Fitters reach the plugs of a drive board through an opening in a robot's cast upper arm; please design its cover. Positions are from the shoulder axis, z along the arm.

- Seat: a flat pocket, 38 mm along the arm by 40 mm across, corners R6, centred at x −29.5, y −10.5, z 228. It faces outward, toward −x, tipped 60° from z. Two M2.5 threads lie 16 mm to either side of its middle, across the arm, in lugs 6 mm thick.
- The arm's skin must continue over the cover. Its sections are near-round ovals: at z 215, 99 × 101 mm about x 5, y −5; at z 245, 80 × 82 mm about x 13, y −15.

People lean on the arm with up to 50 N. Dry rooms, no sealing needed. 200 a year, without moulds.

The outside is a piece of the arm's own curved skin, and the underside is flat. That shape would be slow to mill and needs a mould to cast, so I print it in PA12 and paint it with the arm.

The outline is the pocket less 0.3 mm all round: 37.4 × 39.4 mm with 5.7 mm corners. The gap takes up paint and the print's spread. I leave the body solid. It is about 6 mm thick in the middle and thins toward the sides as the arm curves away, so a 50 N push does nothing to it.

Two wells of 5.2 mm diameter go down to a 1.5 mm floor. An M2.5×6 button screw then has 4.5 mm in the lug's thread, and its head ends below the skin, where no sleeve catches on it.

The part in CadQuery (millimetres):

```python
"""Upper-arm hatch. The origin is the middle of its seat, not the shoulder axis: x runs up the arm, y across it and z outward."""

import math
import cadquery as cq

UPPER_ARM, ELBOW_OFFSET = 390, 57  # shoulder axis to elbow axis, along the arm and beside it
ELBOW_DRUM = [(-82, 45), (-79, 47.5), (-74, 51), (-64, 53), (-45, 53.5), (30, 53.5)]
UPPER_NECK = [(84, 0, 0, 113, 113, 2, 0), (165, 0, 0, 113, 113, 2, 0), (192, 1, -1, 110.5, 111, 2, 0),
              (215, 5, -5, 99, 101, 2.15, 0), (245, 13, -15, 80, 82, 2.4, 0), (275, 17.5, -27, 67, 67, 2.65, -2),
              (305, 16, -36, 62.5, 59, 2.8, -12), (330, 9, -40, 61.5, 56, 2.8, -25), (346, 0, -41, 61.5, 55, 2.7, -36)]
UPPER_FOOT = (112, -54, -77, -4, 2.5, 0.1)
HATCH_GAP = 0.3
HATCH_CORNER = 6
HATCH_WELL_D = 5.2
CLEAR = {2.5: 2.9}

HATCH_PLACE = cq.Location((-29.5, -10.5, 228), (0, 1, 0), -60)
HATCH_LENGTH, HATCH_WIDTH = 38, 40
HATCH_SCREWS, SCREW_SEAT = 32, 1.5
AT_ELBOW = cq.Vector(-ELBOW_OFFSET, 0, UPPER_ARM)


def polar(r, angle):
    return r * math.cos(math.radians(angle)), r * math.sin(math.radians(angle))


AROUND, DIP = 36, 0.1  # points round a section; slope at which a blend enters its drum


def through(rows, at):
    """The row at a given first value, on curves that pass through all rows and never overshoot them."""
    k = max(0, min(len(rows) - 2, sum(r[0] <= at for r in rows) - 1))
    rate = lambda i: [(b - a) / (rows[i + 1][0] - rows[i][0]) for a, b in zip(rows[i], rows[i + 1])]
    slope = lambda i: [2 * p * q / (p + q) if p * q > 0 else 0 for p, q in zip(rate(max(i - 1, 0)), rate(min(i, len(rows) - 2)))]
    h = rows[k + 1][0] - rows[k][0]
    t = (at - rows[k][0]) / h
    return [(1 + 2 * t) * (1 - t) ** 2 * a + t * (1 - t) ** 2 * h * p + t * t * (3 - 2 * t) * b + t * t * (t - 1) * h * q
            for a, b, p, q in zip(rows[k], rows[k + 1], slope(k), slope(k + 1))]


def oval(full):
    """Points round a unit outline; full is 2 for a circle and more for a squarer one."""
    ways = [polar(1, (180 + 360 * k) / AROUND) for k in range(AROUND)]
    return [(u / r, v / r) for u, v in ways for r in [(abs(u) ** full + abs(v) ** full) ** (1 / full)]]


def sections(rows, step):
    """Outlines at even steps through a neck's rows."""
    count, out = round((rows[-1][0] - rows[0][0]) / step), []
    for k in range(count + 1):
        z, x, y, width, depth, full, tip_y = through(rows, rows[0][0] + (rows[-1][0] - rows[0][0]) * k / count)
        run, drop = polar(width / 2, tip_y)
        out.append([cq.Vector(x + run * u, y + depth / 2 * v, z - drop * u) for u, v in oval(full)])
    return out


def footprint(rows, place, bearing, spread, y0, y1, full, taper):
    """Where a blend runs out on a drum: points, the ways on from them along the drum, and the ways into it."""
    def spot(u, v):
        y = (y0 + y1) / 2 + v * (y1 - y0) / 2
        z, x = polar(through(rows, y)[1], bearing + u * spread * (1 - taper * v))
        return place + cq.Vector(x, y, z)
    points = [spot(u, v) for u, v in oval(full)]
    normals = [(spot(u + 0.001, v) - p).cross(spot(u, v + 0.001) - p).normalized() for p, (u, v) in zip(points, oval(full))]
    ways = [(points[(k + 1) % AROUND] - points[k - 1]).cross(n).normalized() for k, n in enumerate(normals)]
    return points, ways, [n * -math.copysign(1, spread) for n in normals]


def arriving(start, points, ways, inward, corner):
    """The ways in which a neck meets its drum: nearly tangent, but straight on where it makes a corner at the joint."""
    out = []
    for a, b, way, into, (_, v) in zip(start, points, ways, inward, oval(2)):
        chord, share = (b - a).normalized(), corner * (max(v + 0.2, 0) / 1.2) ** 2
        along = (chord - into * chord.dot(into) + way * 0.5).normalized()
        out.append(((along + into * DIP) * (1 - share) + chord * share).normalized())
    return out


def heading(before, after):
    return [(b - a).normalized() for a, b in zip(before, after)]


def blend(start, start_ways, end, end_ways, count):
    """Outlines from one outline to another, tangent at both."""
    def point(a, p, b, q, t):
        reach = 0.36 * (b - a).Length
        return a * (1 - t) ** 3 + (a + p * reach) * (3 * t * (1 - t) ** 2) + (b - q * reach) * (3 * t * t * (1 - t)) + b * t ** 3
    return [[point(*line, k / count) for line in zip(start, start_ways, end, end_ways)] for k in range(1, count + 1)]


def sunk(points, ways, centre, normal):
    """Outlines that lead a blend on inside its drum and end flat."""
    flat = [centre + (p - centre - normal * (p - centre).dot(normal)) * 0.6 for p in points]
    return blend(points, ways, flat, heading(points, flat), 7)


def lofted(outlines):
    """A solid through the outlines, each drawn as two tangent halves."""
    def half(ring, first, pace):
        at, steps = lambda k: ring[k % AROUND], range(AROUND // 2 + 1)
        ways = [((at(k + 1) - at(k - 1)) * 8 - at(k + 2) + at(k - 2)) * (1 / (12 * pace)) for k in (first, first + AROUND // 2)]
        return cq.Edge.makeSpline([at(first + k) for k in steps], tangents=ways, parameters=[k * pace for k in steps], scale=False)
    return cq.Solid.makeLoft([cq.Wire.assembleEdges([half(ring, 0, 1), half(ring, AROUND // 2, 2)]) for ring in outlines])


def limb():
    """The upper arm's neck, as it flows into the elbow drum."""
    outlines = sections(UPPER_NECK, 8)
    points, ways, inward = footprint(ELBOW_DRUM, AT_ELBOW, *UPPER_FOOT)
    ways = arriving(outlines[-1], points, ways, inward, 0.3)
    outlines += blend(outlines[-1], heading(*outlines[-2:]), points, ways, 6)
    bearing, _, y0, y1 = UPPER_FOOT[:4]
    z, x = polar(1, bearing)
    centre, normal = AT_ELBOW + cq.Vector(0, (y0 + y1) / 2, 0), cq.Vector(x, 0, z)
    return lofted(outlines + sunk(outlines[-1], ways, centre, normal))


cover = (
    cq.Workplane("XY")
    .box(HATCH_LENGTH - 2 * HATCH_GAP, HATCH_WIDTH - 2 * HATCH_GAP, 15, centered=(True, True, False))
    .edges("|Z")
    .fillet(HATCH_CORNER - HATCH_GAP)
    .faces(">Z")
    .workplane(origin=(0, 0, 15))
    .pushPoints([(0, -HATCH_SCREWS / 2), (0, HATCH_SCREWS / 2)])
    .cboreHole(CLEAR[2.5], HATCH_WELL_D, 15 - SCREW_SEAT)
    .intersect(cq.Workplane(obj=limb().moved(HATCH_PLACE.inverse)))
)

result = cover
```
